We need 1600 scissor links a year, eight for each pallet robot, to lift loaded forks.

Take the foot pivot as datum. There the link swings on a fixed 20 mm pin, in a dry bush of 23 mm outside diameter. At 145 and 290 mm along the link sit two more pins with 18 mm ends; these must turn with the link, without play.

Lowered, the far pivot is only 30 mm higher than the foot. A floor then lies 17 mm under the foot pivot and a ceiling 47 mm above it. Raised, it is 261 mm higher. Other plates move on both sides, leaving 11 mm across for the link, including room for stock that is rolled over size.

Worst load comes when lowered: 15 kN of thrust between foot and middle pin, and 1.2 kN down at the far pin. Indoors, no lubrication.

The low ceiling decides the outline. With 17 mm from each end pivot to floor or ceiling, the ends can be only about 31 mm wide and must be rounded, so they clear the floor as the link swings. In the middle there is more height, so the link swells to 44 mm, where it bends most.

It is 10 mm S355, laser-cut, which leaves 1 mm of the lane for thick stock.

At the middle hole 26 mm of width remains. Thrust gives 15,000 / 260 = 58 MPa. Bending gives 1200 x 144 = 173 N m on about 2975 mm³, another 58 MPa. The total is near 116 MPa.

The holes are reamed after cutting, since a laser edge is no seat. The foot takes the 23 mm bush. The other two are 17.97 mm, so the 18 mm pin ends press in and turn with the link. All three have chamfered mouths to start bush and pins straight.

The model, in FreeCAD:

```python
"""Outer link."""

import math
import FreeCAD as App
import Part
from FreeCAD import Vector

LINK_L = 290
LINK_T = 10
PIN_END_D = 18
BUSH_D = 23
PRESS = 0.03
LEAD_IN = 0.5


def rounded_face(points):
    """A face through (x, y) or (x, y, corner radius)."""
    corners, edges = [], []
    for k, point in enumerate(points):
        a, p, b = (Vector(q[0], q[1], 0) for q in (points[k - 1], point, points[(k + 1) % len(points)]))
        r, u, v = point[2] if len(point) > 2 else 0, (a - p).normalize(), (b - p).normalize()
        half = u.getAngle(v) / 2
        corners.append((p + u * (r / math.tan(half)), p + (u + v).normalize() * (r / math.sin(half) - r), p + v * (r / math.tan(half))) if r else (p,))
    for corner, following in zip(corners, [*corners[1:], corners[0]]):
        if len(corner) == 3:
            edges.append(Part.Arc(*corner).toShape())
        if (corner[-1] - following[0]).Length > 1e-6:
            edges.append(Part.makeLine(corner[-1], following[0]))
    return Part.Face(Part.Wire(edges))


def holes(part, d, points):
    return part.cut([Part.makeCylinder(d / 2, LINK_T + 2, Vector(x, y, -LINK_T / 2 - 1)) for x, y in points])


def lead_in(part, *diameters):
    """Chamfers the mouths of the bores that have these diameters."""
    return part.makeChamfer(LEAD_IN, [e for e in part.Edges if isinstance(e.Curve, Part.Circle) and e.isClosed() and any(abs(2 * e.Curve.Radius - d) < 1e-3 for d in diameters)])


middle = PIN_END_D - PRESS

profile = rounded_face([(-16.5, -15.5, 15.8), (LINK_L / 2, -22, 100), (LINK_L + 16.5, -15.5, 15.8), (LINK_L + 16.5, 15.5, 15.8), (LINK_L / 2, 22, 100), (-16.5, 15.5, 15.8)])
arm = profile.translated(Vector(0, 0, -LINK_T / 2)).extrude(Vector(0, 0, LINK_T))
arm = holes(arm, BUSH_D, [(0, 0)])
arm = holes(arm, middle, [(LINK_L / 2, 0)])
arm = holes(arm, PIN_END_D - PRESS, [(LINK_L, 0)])
arm = lead_in(arm, BUSH_D, PIN_END_D - PRESS)

result = arm
Part.show(result)
```
